Closes the gear case of a toy's wheel drive and carries the outer ends of its shafts. 400,000 a year, two per toy.

Datum: axle centre in the toy's middle plane; X fore and aft, Y up, Z outward, mm.
- Case rim: Z 31.2, 35.2 × 36.6 outside, opening 32.8 × 34.2, both centred at Y 8.1. Screw bosses at (12.4, −5) and (−12.4, 21.2) end at Z 29.3; 2 mm screws, heads 3.8 × 1.66.
- Gear pins, 2 thick: (7.9, 16.9), (−2.1, 16.9), (−6.7, 8.0), ending at Z 27.3, 29.2, 31.3. Their gears end at Z 21.8, 24.8, 27.8.
- Axle 3, in a 5 × 3 bronze bush. The wheel's hub starts at Z 38.4; keep the bush as near to it as possible.
- A housing wall starts at Z 33.5, with an 8.8 wide slot round the axle; it leans in to Z 33.15 at the cover's top. Below Y −7.1 stands the chassis's side wall, whose inner face leans in from Z 32.87 to 32.76 at the cover's lower edge, Y −10.2.

Loads: 12 N on the bush, 10 N on a pin. Greased gears, hair outside.

The cover must place three pins and a bush accurately and live with grease, so it is injection-moulded nylon. The plate is 1.5 mm thick. If it were flat all over, its lower edge would clear the chassis's side wall by only 0.06 mm (32.76 − 32.7), which is less than the mouldings vary, and the drive could jam in the chassis. So its outer face is cut back by 0.3 mm, to Z 32.4, everywhere below Y −6.5; that leaves 1.2 mm of plate there and a gap of 0.36 mm.

A spigot, 1.2 mm deep and 0.05 mm smaller a side than the case's opening, centres it; the screws only hold it shut. Their heads would strike the housing wall if they stood on the plate, because 32.7 + 1.66 is more than 33.5. Two wells sink them just below the face.

Each pin has its own boss, which reaches in to 0.2 mm from its gear. The boss supports the pin close to the load and limits the gear's end play.

The bush sits in a nose 7.8 mm wide at its tip, which passes through the slot and ends at Z 38, 0.4 mm from the wheel's hub. That leaves the axle as little overhang as the hub allows.

The part in CadQuery (millimetres):

```python
"""Gear cover. A spigot centres it in the case, and two wells sink its screws."""

import math
import cadquery as cq

THIN = 1.6  # inner walls, ribs and small shells
DRAFT = 1.0
RIB_DRAFT = 0.6
LEAD_IN = 0.3
PLAY = 0.2  # a side, where mouldings turn in each other
SEAM = 0.1
SMALL = 2.0  # thread-forming screws
WELL = {SMALL: 4.3}
MODULE = 0.5
PINION_TEETH = 10
WHEEL_TEETH = 30
OUTPUT_TEETH = 32
STAGE_ANGLES = (130, 62, 0)  # from the axle to the third gear, on to the second, on to the first
CASE = (17.8, -10.4, 26.6, 5.0)  # half length, bottom, top and corner
CASE_Z = (12.5, 31.2)
CASE_WALL = 1.4
COVER = 1.5
COVER_CUT = (-6.5, 0.3)  # below this Y its face is cut back so far, to clear the chassis's side wall
GEAR_Z = 15.3
GEAR_STEP = 3.0
GEAR_LENGTH = 6.5
PIN_Z = (13.3, 15.2, 17.3)
PIN_LENGTH = 14.0
PIN_BOSS = 3.8
PIN_SOCKET = 2.02
COVER_INSET = 5.4
COVER_SCREWS = [(CASE[0] - COVER_INSET, CASE[1] + COVER_INSET), (COVER_INSET - CASE[0], CASE[2] - COVER_INSET)]
COVER_SINK = 1.8  # their heads lie below the cover's face
COVER_SPIGOT = 1.2
AXLE_D = 3.0
BUSH_D = 5.0  # ISO 2795 bush
BUSH_LENGTH = 3.0
BUSH_GRIP = 0.04
COVER_NOSE = 38.0  # the outer bush reaches into the wheel, to 3 from its middle


def tan(degrees):
    return math.tan(math.radians(degrees))


def polar(r, degrees):
    return r * math.cos(math.radians(degrees)), r * math.sin(math.radians(degrees))


def slab(z, height, grow):
    """The case's outline, moved outward by grow and raised from z."""
    half, bottom, top, corner = CASE
    return (
        cq.Workplane("XY", origin=(0, (bottom + top) / 2, z))
        .rect(2 * (half + grow), top - bottom + 2 * grow)
        .extrude(height)
        .edges("|Z")
        .fillet(corner + grow)
    )


UP = 1
DOWN = -1


def turned(at, way, points):
    """A round feature from (radius, distance) points, about the vertical line from at, UP or DOWN."""
    plane = cq.Plane(origin=at, xDir=(1, 0, 0), normal=(0, -way, 0))
    return cq.Workplane(plane).polyline(points).close().revolve(360, (0, 0), (0, 1))


def rod(at, way, length, d, draft=0.0):
    return turned(at, way, [(0, 0), (d / 2, 0), (d / 2 + length * tan(draft), length), (0, length)])


def socket_hole(at, way, depth, d):
    """A plain hole with a lead-in, from its mouth inward."""
    return turned(at, way, [(0, -0.05), (d / 2 + LEAD_IN + 0.05, -0.05), (d / 2, LEAD_IN), (d / 2, depth), (0, depth)])


def well_bore(at, way, length, screw):
    r, clear = WELL[screw] / 2, screw / 2 + 0.15
    return turned(at, way, [(0, -0.1), (clear, -0.1), (clear, THIN), (r, THIN), (r + (length - THIN) * tan(RIB_DRAFT), length), (0, length)])


def gear_centres():
    """Of the three compound gears and the axle."""
    spots = [(0, 0)]
    for angle, teeth in zip(STAGE_ANGLES, (OUTPUT_TEETH, WHEEL_TEETH, WHEEL_TEETH)):
        dx, dy = polar(MODULE * (teeth + PINION_TEETH) / 2, angle)
        spots.append((spots[-1][0] + dx, spots[-1][1] + dy))
    return spots[::-1]


PINS = gear_centres()[:3]
CASE_FLOOR = CASE_Z[0] + COVER
COVER_JOINT_Z = CASE_Z[1] + COVER - COVER_SINK - THIN

rim = CASE_Z[1]
edge = (CASE_Z[0] - rim) * tan(RIB_DRAFT)
spigot = (rim - CASE_FLOOR) * tan(RIB_DRAFT) - CASE_WALL - 0.2 - SEAM / 2

cover = slab(rim, COVER, edge)
# room for the chassis's side wall
cover = cover.cut(
    cq.Workplane("XY", origin=(0, CASE[1], rim + COVER - COVER_CUT[1]))
    .box(2 * CASE[0], COVER_CUT[0] - CASE[1], COVER, centered=(True, False, False))
)
cover = cover.union(
    slab(rim - COVER_SPIGOT, COVER_SPIGOT, spigot)
    .faces("<Z")
    .chamfer(LEAD_IN)
    .cut(slab(rim - COVER_SPIGOT, COVER_SPIGOT, spigot - 1))
)

for at in COVER_SCREWS:
    cover = cover.union(rod((*at, COVER_JOINT_Z), UP, rim - COVER_JOINT_Z + 0.5, WELL[SMALL] + 2))
for k, at in enumerate(PINS):
    mouth = GEAR_Z + k * GEAR_STEP + GEAR_LENGTH + PLAY
    cover = cover.union(rod((*at, mouth), UP, rim - mouth + 0.5, PIN_BOSS + 0.2, RIB_DRAFT))
    cover = cover.cut(socket_hole((*at, mouth), UP, PIN_Z[k] + PIN_LENGTH + 0.3 - mouth, PIN_SOCKET))

cover = (
    cover.union(rod((0, 0, COVER_NOSE), DOWN, COVER_NOSE - rim - COVER, BUSH_D + 2 * CASE_WALL, DRAFT))
    .cut(socket_hole((0, 0, COVER_NOSE), DOWN, BUSH_LENGTH, BUSH_D - BUSH_GRIP))
    .cut(rod((0, 0, rim), UP, COVER_NOSE - rim, AXLE_D + 0.5, RIB_DRAFT))
)
for at in COVER_SCREWS:
    cover = cover.cut(well_bore((*at, COVER_JOINT_Z), UP, THIN + COVER_SINK + 1, SMALL))

result = cover
```
